Chips and dust fall straight onto the upper bearing of a router spindle that stands upright and turns at 23,000 rpm; this part turns with the spindle and keeps them off. Heights count from the top face of that bearing, a 6003 whose inner ring is about 22.8 mm across: the fixed casing round it rises to 2.5 mm and has a 30 mm opening, and a shaft circlip sits at 4.5 mm and must hold the bearing down through this part. The shaft measures 17.005 mm, and fixed lugs stand 19 mm from its axis.

A roof over the opening sheds chips and, since it spins, throws them outward. The part is therefore a hub with a disc on top, like a small mushroom.

The hub is 22 mm across, so it presses on the bearing's inner ring alone, and 4.5 mm high, so it fills the space up to the circlip. The disc is 35 mm across: it overlaps the 30 mm opening by 2.5 mm all round and stays 1.5 mm clear of the lugs. Being 1.5 mm thick, its underside runs 0.5 mm above the casing's rim, a narrow gap for chips to enter.

Plain steps along one axis suit sintered steel, pressed to shape with hardly any waste. The bore is then sized to 16.98 mm, which gives a 0.025 mm press on the shaft so that the disc cannot slip or rattle. A 0.5 mm fillet under the disc relieves the corner, and the steel is blackened.

CAD program (OpenSCAD, mm):

```openscad
// Slinger. Turns with the spindle and roofs the main bearing against chips

$fn = 96;

BEARING_BORE = 17;
SLINGER_D = 35;
SLINGER_HUB = 22;
SLINGER_H = 4.5;
SLINGER_T = 1.5;
SLINGER_BORE = BEARING_BORE - 0.02;
ROOT_R = 0.5;

module hub() {
    translate([SLINGER_BORE / 2, 0])
        square([(SLINGER_HUB - SLINGER_BORE) / 2, SLINGER_H]);
}

module disc() {
    translate([SLINGER_BORE / 2, SLINGER_H - SLINGER_T])
        square([(SLINGER_D - SLINGER_BORE) / 2, SLINGER_T]);
}

module slinger() {
    rotate_extrude()
        // The inside corner where the hub stands on the flat
        offset(r = -ROOT_R) offset(delta = ROOT_R)
            union() {
                hub();
                disc();
            }
}

slinger();
```
